This is the base of a prosthetic hand. It turns in the wrist and carries the hand's two side plates.

Datum: wrist axis, z = 0 on the bearing ring's top face, x toward the fingers.

- Bearing ring: 38 mm bore, 45 mm outside. A fixed floor with a 35 mm opening lies below it, its top at z = −2.7; stay 0.3 mm clear.
- Side plates stand at z = 2.5. One has its inner face at y = −17.5 and a clearance hole at x = 0. The other has its outer face at y = 9.92 and M3 threads at x = ±15.2. All holes are at z = 6.
- A clamp plate, top at z = −4.7, is drawn up by an axial M5 screw with 280 N. It needs 0.5 mm of free rise. Two 3 mm dowels at radius 15.5, at 207° and 333°, turn it.
- A cable guide, 5 mm outside, chamfered 0.3 mm, ends at z = 1.7 at (15, 1.5). It thrusts upward with up to 250 N.
- 600 a year; sweat.

Round bearing faces and upright mounting faces suggest one piece of 6061, turned below and milled above, then anodised against sweat.

The disc is 2.5 mm thick. Its 37.9 mm spigot runs in the bearing ring and ends 0.4 mm above the floor. A 14 mm hub reaches down to z = −4.1. It lengthens the M5 thread to 6.6 mm and leaves the clamp plate 0.6 mm to rise.

Two lugs, 7 mm high, take the side plates. The near one is 4.5 mm thick and threaded, because its screw comes through the plate. The far one is 3.6 mm thick with 3.4 mm clearance holes, because that plate has the threads.

The guide's seat is bored from below and stops 0.8 mm short of the top. The shoulder round the 4 mm cable hole takes the thrust inside the guide's chamfer: 250 N on about 2.8 mm² is 90 MPa. A second 4 mm hole mirrors the first. The dowel holes are reamed 0.02 mm under size.

CAD program (FreeCAD, mm):

```python
"""Wrist plate. Turns in the bearing ring, and carries the side plates on two lugs. z = 0 is the disc's top, 2.5 mm above the brief's datum."""

import math
import FreeCAD as App
import Part
from FreeCAD import Vector

FAR_PLATE, CLAMP_T = 3.42, 2.28  # aluminium sheet
EDGE = 0.3  # edge break and lead-in
DOWEL_PRESS = 0.02  # an ISO 2338 dowel's seat is reamed so much under size
M3 = 3
M3_CLEAR = 3.4
M5 = 5
WRIST_D = 45
RING_H = 11.5
LIP_T = 1.2
LIP_GAP = 0.4  # under the spigot, so that the hand rides on the bearing ring's top face alone, also when that is worn
FRICTION_T = 1
COLLAR_L = 1.3
COLLAR_PLAY = 0.1
DISC_T = 2.5
SPIGOT_D, HUB_D = 38, 14
BRAKE_T = 0.8
CLAMP_GAP = 0.6
DOG_PCD, DOG_ANGLES = 31, (207, 333)
DOG_D = 3
CABLE_HOLE_D, CABLE_HOLE = 4, (15, 1.5)
GUIDE_D = 5
GUIDE_SUNK = 0.8
DECK = RING_H + FRICTION_T + DISC_T  # the disc's top; like LIP_TOP, LIP_Z, CLAMP_Z and HUB_END, a height above the wrist's lower end
SPIGOT_L = FRICTION_T + COLLAR_L
LIP_TOP = RING_H - COLLAR_L - LIP_GAP
LIP_Z = LIP_TOP - LIP_T
CLAMP_Z = LIP_Z - BRAKE_T - CLAMP_T  # the clamp plate's underside
HUB_END = CLAMP_Z + CLAMP_T + CLAMP_GAP
LUG_H, LUG_SCREW_Z = 7, 3.5
NEAR_LUG, FAR_LUG = (17.5, 4.5, 0.8), (36, 3.6, 0.8)  # length, thickness, corner
FAR_SCREW_X = 15.2
NEAR_Y, FAR_Y = -17.5, 6.5
FAR_FACE = FAR_Y + FAR_PLATE


def polar(radius, angle):
    return radius * math.cos(math.radians(angle)), radius * math.sin(math.radians(angle))


def turned(*corners):
    """A piece revolved about z from its half section: (radius, z), or (radius, z, chamfer)."""
    at = [Vector(c[0], 0, c[1]) for c in corners]
    points = []
    for i, c in enumerate(corners):
        if len(c) == 3:
            for neighbour in (at[i - 1], at[(i + 1) % len(at)]):
                points.append(at[i] + (neighbour - at[i]).normalize() * c[2])
        else:
            points.append(at[i])
    section = Part.Face(Part.makePolygon(points + points[:1]))
    return section.revolve(Vector(0, 0, 0), Vector(0, 0, 1), 360)


def lug(at, size):
    """A lug on the disc, centred at (x, y), with rounded corners and a broken top edge."""
    length, thickness, corner = size
    block = Part.makeBox(length, thickness, LUG_H, Vector(at[0] - length / 2, at[1] - thickness / 2, 0))
    upright = [e for e in block.Edges if abs(e.CenterOfMass.z - LUG_H / 2) < 1e-4]
    block = block.makeFillet(corner, upright)
    top = [e for e in block.Edges if abs(e.CenterOfMass.z - LUG_H) < 1e-4]
    return block.makeChamfer(EDGE, top)


def hole(diameter, at):
    return Part.makeCylinder(diameter / 2, 2 * DECK, Vector(at[0], at[1], -DECK))


NEAR_LUG_AT = (0, NEAR_Y + NEAR_LUG[1] / 2)
FAR_LUG_AT = (0, FAR_FACE + FAR_LUG[1] / 2)
CABLE_HOLES = [CABLE_HOLE, (-CABLE_HOLE[0], CABLE_HOLE[1])]
DOGS = [polar(DOG_PCD / 2, a) for a in DOG_ANGLES]
SPIGOT_R = (SPIGOT_D - COLLAR_PLAY) / 2
DISC_SECTION = [(0, HUB_END - DECK), (HUB_D / 2, HUB_END - DECK, EDGE), (HUB_D / 2, -DISC_T - SPIGOT_L), (SPIGOT_R, -DISC_T - SPIGOT_L, EDGE),
                (SPIGOT_R, -DISC_T), (WRIST_D / 2, -DISC_T, EDGE), (WRIST_D / 2, 0), (0, 0)]

disc = turned(*DISC_SECTION)
disc = disc.multiFuse([lug(NEAR_LUG_AT, NEAR_LUG), lug(FAR_LUG_AT, FAR_LUG)]).removeSplitter()

for at in CABLE_HOLES:
    disc = disc.cut(hole(CABLE_HOLE_D, at))
for at in DOGS:
    disc = disc.cut(hole(DOG_D - DOWEL_PRESS, at))
disc = disc.cut(hole(M5, (0, 0)))
disc = disc.cut(Part.makeCylinder(GUIDE_D / 2, DECK, Vector(*CABLE_HOLE, -GUIDE_SUNK), Vector(0, 0, -1)))
disc = disc.cut(Part.makeCylinder(M3 / 2, WRIST_D / 2, Vector(0, 0, LUG_SCREW_Z), Vector(0, -1, 0)))
for x in (FAR_SCREW_X, -FAR_SCREW_X):
    disc = disc.cut(Part.makeCylinder(M3_CLEAR / 2, WRIST_D / 2, Vector(x, 0, LUG_SCREW_Z), Vector(0, 1, 0)))

result = disc.removeSplitter()
Part.show(result)
```
